This strip is the surface that a mower's bumper touches people and posts with. It is welded under the front edge of a flat 3 mm aluminium plate. That edge is a bow of 1,071 mm radius, reaching 434 mm to each side of the middle, with rounded tips that turn back. Guide blocks behind the strip hang 25 mm below the plate and should be hidden from the front.

The strip takes 250 N rearward at any place, also at its lower edge; count on 100 mm of contact length. Its ends must not catch clothing or twigs. It is outdoors, close to the ground. Each of the 200 mowers a year needs one.

The strip hangs from its weld like a shelf turned down, so a push on the lower edge bends it most. It is 27 mm high, which covers the 25 mm guide blocks.

250 N at 27 mm is 6.75 N m. Over 100 mm of length, a 3 mm strip has a section modulus of 150 mm³ and sees 45 MPa. At 2 mm it would be 101 MPa, above the roughly 90 MPa that 5052 keeps beside a weld. So it is 3 mm, in the same alloy as the plate, which makes the weld simple.

The strip is laser cut flat, rolled to the bow, and folded back at both tips with an 8 mm inside radius. The short returns leave no open end at the front. The strip has neither holes nor screws: the weld holds it, and nothing else is fastened to it. An M4 cap screw would only put a head 4 mm high on the surface that touches people.

The model, in CadQuery:

```python
"""The bumper's front strip, drawn in its place on the mower: the origin is on the ground under the rear axle, the nose points toward -x, and the plate's underside is at z = 204."""

import cadquery as cq

BUMPER_TOP = 207
BUMPER_T = 3
BUMPER_H = 30
BUMPER_REAR = -996
BUMPER_TIP = (-1031, 438)
BUMPER_APEX = -1213
BUMPER_R = 1068
FACE_TIP, FACE_APEX = (BUMPER_TIP[0] + 0.1, BUMPER_TIP[1] - 2), (BUMPER_APEX + 1.9, 0)  # on the strip's middle line
FACE_TIP_R = 8  # inside radius


def outward(a, b):
    """The normal on the outside of the strip's run from a to b."""
    d = (b - a).normalized()
    return cq.Vector(d.y, -d.x)


def trace(outline, row):
    """Draw one side of the strip: straight runs joined by three bends."""
    for k in (1, 4, 7):
        outline = outline.lineTo(*row[k]).threePointArc(row[k + 1], row[k + 2])
    return outline.lineTo(*row[10])


def bumper_face():
    end, tip, apex = cq.Vector(BUMPER_REAR - 8, 423.2), cq.Vector(*FACE_TIP), cq.Vector(*FACE_APEX)
    lip, leg = outward(end, tip), outward(tip, apex)
    tip_centre = tip - (lip + leg) * ((FACE_TIP_R + BUMPER_T / 2) / (1 + lip.dot(leg)))
    apex_centre = apex - cq.Vector((BUMPER_R + BUMPER_T / 2) / leg.x, 0)

    def side(t):
        """Points along the strip, t out from its inside."""
        r, apex_r = FACE_TIP_R + t, BUMPER_R + t
        half = [
            end + lip * (t - BUMPER_T / 2),
            tip_centre + lip * r,
            tip_centre + (lip + leg).normalized() * r,
            tip_centre + leg * r,
            apex_centre + leg * apex_r,
        ]
        left = [(p.x, p.y) for p in half]
        return left + [(apex_centre.x - apex_r, 0)] + [(x, -y) for x, y in reversed(left)]

    outer, inner = side(BUMPER_T), side(0)
    outline = cq.Workplane("XY", origin=(0, 0, BUMPER_TOP - BUMPER_H)).moveTo(*outer[0])
    outline = trace(outline, outer).lineTo(*inner[-1])
    return trace(outline, inner[::-1]).close().extrude(BUMPER_H - BUMPER_T)


result = bumper_face()
```
